Inside a fire nozzle, a cone on a central stem spreads the water. If the cone sits off centre, so does the spray. Your part centres the stem's front end in the barrel, to within 0.1 mm, and lets the water past.

Take the cone's flat rear face, 26 mm across, as zero. The barrel's bore is 66 mm, in aluminium, and stays cylindrical to 5 mm ahead of zero. Behind zero the stem has a pilot of 14.96 mm, then a shoulder of 20 mm; the shoulder can be placed up to 15 mm back. A screw clamps cone, part and shoulder together. The rear of the stem is held elsewhere, so the part must slide into the bore.

40 L/s passes, often dirty. At least 65% of the bore must stay open. One per nozzle, 60 a year.

The accuracy comes from two fits. The tips run on a 65.95 mm circle in the 66 mm bore, 0.025 mm of play to a side, and the part still slides in. Pushed midway between two vanes, though, the part stops only when the near corners of their tips touch, 55° off the push: 0.025 / cos 55° = 0.04 mm. The reamed 15 mm hole adds 0.02 mm on its pilot. Together that is 0.06 mm, within the 0.1 mm asked. A circle of 65.88 mm, with 0.06 mm to a side, would give 0.10 + 0.02 = 0.12 mm and miss by 0.02 mm. To hold the 65.95 mm, the tips are ground on an arbor through the reamed hole.

Three vanes centre the stem with the least metal in the water. They are 6 mm wide on a 26 mm hub, which matches the cone's face. Hub and vanes cover about 900 of the bore's 3,420 mm², so some 73% stays open and the water passes at about 16 m/s. Roots are rounded 4 mm.

The shape is the same all through its 10 mm thickness, so it is laser-cut from plate; the machining is only the hole and the tips. Stainless 304 withstands dirty water at that speed without a coating, which the ground tips couldn't keep.

CAD program (OpenSCAD, mm):

```openscad
// Front spider. z runs forward from the stem's shoulder; the cone's rear face, the brief's zero, is at z = 10.

$fn = 192;

BORE = 66;
SEAL_D = 76;
STEM_PILOT = 15;
SPIDER_HUB_R = 13;
FRONT_SPIDER_T = 10;
FRONT_VANE_W = 6;
FRONT_SPIDER_PLAY = 0.05;

d = BORE - FRONT_SPIDER_PLAY;
vane = FRONT_VANE_W;
thick = FRONT_SPIDER_T;
fillet_r = 4;
eps = 0.01;

module star() {
    intersection() {
        offset(r = -fillet_r) offset(delta = fillet_r) {
            circle(SPIDER_HUB_R);
            for (a = [0, 120, 240])
                rotate(a)
                    translate([0, -vane / 2])
                        square([SEAL_D / 2, vane]);
        }
        circle(d = d);
    }
}

difference() {
    linear_extrude(thick) star();
    translate([0, 0, -eps])
        cylinder(d = STEM_PILOT, h = thick + 2 * eps);
}
```
